A robot's wrist joint needs a body that holds the fixed ring of a strain wave gear and its output bearing in line, keeps grease in, and passes 17 N m at peak to the link. With z = 0 at the motor housing's front face, a plate rim of 49.99 mm reaches in to z = 2, the gear ring (50 mm across, six M3 screws on a 44 mm circle) lies from z = 2 to 8 with a 1 mm O-ring of 37 mm bore before it, the gear's cup needs 37 mm of room ahead, and a 41 mm crossed roller bearing lies from z = 29.5 to 37.5, pressed home by a ring on eight M2.5 screws on a 47.5 mm circle. Eight M2.5 screws to the link and two to the motor housing, on a 55 mm circle, are driven from the front; the link's bore is 60.5 mm, and 4,500 such bodies are needed yearly. Seen from the front and counted anticlockwise from one of the gear ring's screws, the link's eight screws stand at 22.5° and every 45° on, the motor housing's two at 90° and 270°, and the eight of the bearing's ring at 11.25° and every 45° on.

The gear runs well only if its ring and the output bearing are concentric, so both bores are turned in one piece of bar.

The rear bore, 50.02 mm, takes the gear ring and half of the plate's rim, and so centres the motor side too. A rebate 0.8 mm deep squeezes the 1 mm O-ring by a fifth. The bearing's seat is 6.5 mm deep for a bearing 8 mm wide: the ring stands out by 1.5 mm, and its retainer presses on it rather than on the housing.

A 60 mm flange, 11 mm thick, takes the mounting screws. Their 2.9 mm holes leave about 1 mm of metal on either side, and the M2.5 threads are small, so 7075-T6 is worth its price over a softer alloy.

The nose is 54 mm across, which would block the screw heads. Ten 5 mm scallops along it let heads and driver pass.

CAD program (CadQuery, mm):

```python
"""Small gear housing. The motor housing's front face, the brief's z = 0, is at z = 7 here; +z is toward the output."""

import math
import cadquery as cq

LEAD_IN = 0.4
PITCH = {2.5: 0.45, 3: 0.5}
TAP_DRILL = {2.5: 2.05, 3: 2.5}
CLEARANCE = {2.5: 2.9}
HEAD = {2.5: (4.5, 2)}  # ISO 4762: diameter and key
SPLINE_Z, SPLIT_Z, FLANGE_Z = 9, 7, 18  # circular spline's back, joint between the housings, screw face
RING_T = 3
ROLLER_PROUD = 1.5
O_RING_ROOM = (2.8, 0.8)
FLANGE_ANGLE = 22.5
RETAINER_ANGLE = 11.25

spline = (50, 6, 44, 6)  # outside, width, bolt circle, screws
cup = (24.5, 37)  # length, room round it
roller = (25, 41, 8, 32.7, 3)  # crossed roller bearing: bore, outside, width, roller circle, roller
nose_d = 54
retainer_pcd = 47.5
flange = (60, 55, 2.5, 7)  # outside, bolt circle, screw, thickness of the link's seat ring

spline_front = SPLINE_Z + spline[1]
roller_z = SPLINE_Z + cup[0] + RING_T
nose_front = roller_z + roller[2] - ROLLER_PROUD


def polar(pcd, count, start=0):
    turns = (math.radians(start + 360 * k / count) for k in range(count))
    return [(pcd / 2 * math.cos(t), pcd / 2 * math.sin(t)) for t in turns]


def front(z):
    return cq.Workplane("XY", origin=(0, 0, z))


def back(z):
    """A face that looks toward -z. Its y runs the other way."""
    return cq.Workplane(cq.Plane((0, 0, z), (1, 0, 0), (0, 0, -1)))


def tapped_holes(face, points, d, depth):
    """Cutters for equal tapped holes at points of a face. depth is that of the full diameter."""
    drill_d = TAP_DRILL[d]
    drill_depth = depth + 2 * PITCH[d]
    cutter = (
        cq.Workplane("XZ")
        .polyline([
            (0, 0),
            (d / 2, 0),
            (d / 2, -depth),
            (drill_d / 2, -depth),
            (drill_d / 2, -drill_depth),
            (0, -drill_depth - 0.3 * drill_d),
        ])
        .close()
        .revolve(360, (0, 0, 0), (0, 1, 0))
    )
    return face.pushPoints(points).eachpoint(cutter.val(), useLocalCoordinates=True)


# One bore centres the circular spline and the bearing plate.
bore_r = (spline[0] + 0.02) / 2
rebate_r = (cup[1] + O_RING_ROOM[0]) / 2
housing = (
    cq.Workplane("XZ")
    .polyline([
        (bore_r, SPLIT_Z),
        (flange[0] / 2, SPLIT_Z),
        (flange[0] / 2, FLANGE_Z),
        (nose_d / 2, FLANGE_Z),
        (nose_d / 2, nose_front),
        (roller[1] / 2, nose_front),
        (roller[1] / 2, roller_z),
        (cup[1] / 2, roller_z),
        (cup[1] / 2, spline_front + O_RING_ROOM[1]),
        (rebate_r, spline_front + O_RING_ROOM[1]),
        (rebate_r, spline_front),
        (bore_r, spline_front),
    ])
    .close()
    .revolve(360, (0, 0, 0), (0, 1, 0))
)

# Flange and nose edges, then the lead-ins of both bores
housing = housing.edges(cq.selectors.RadiusNthSelector(-1)).chamfer(0.3)
housing = housing.faces(">Z").edges(cq.selectors.RadiusNthSelector(-1)).chamfer(0.3)
housing = housing.faces(">Z").edges(cq.selectors.RadiusNthSelector(0)).chamfer(LEAD_IN)
housing = housing.faces("<Z").edges(cq.selectors.RadiusNthSelector(0)).chamfer(LEAD_IN)

# Circular spline threads
housing = housing.cut(tapped_holes(back(spline_front), polar(spline[2], spline[3]), 3, 8.5))

# Mounting holes and housing screw holes
flange_points = polar(flange[1], 8, FLANGE_ANGLE) + polar(flange[1], 2, 90)
housing = housing.cut(
    front(SPLIT_Z).pushPoints(flange_points).circle(CLEARANCE[flange[2]] / 2).extrude(FLANGE_Z - SPLIT_Z + 0.3)
)

# Retainer threads
housing = housing.cut(tapped_holes(front(nose_front), polar(retainer_pcd, 8, RETAINER_ANGLE), 2.5, 7.6))

# Scallops: ways for the heads of the flange's screws, and for their driver
housing = housing.cut(
    front(FLANGE_Z).pushPoints(flange_points).circle((HEAD[flange[2]][0] + 0.5) / 2).extrude(nose_front - FLANGE_Z)
)

result = housing
```
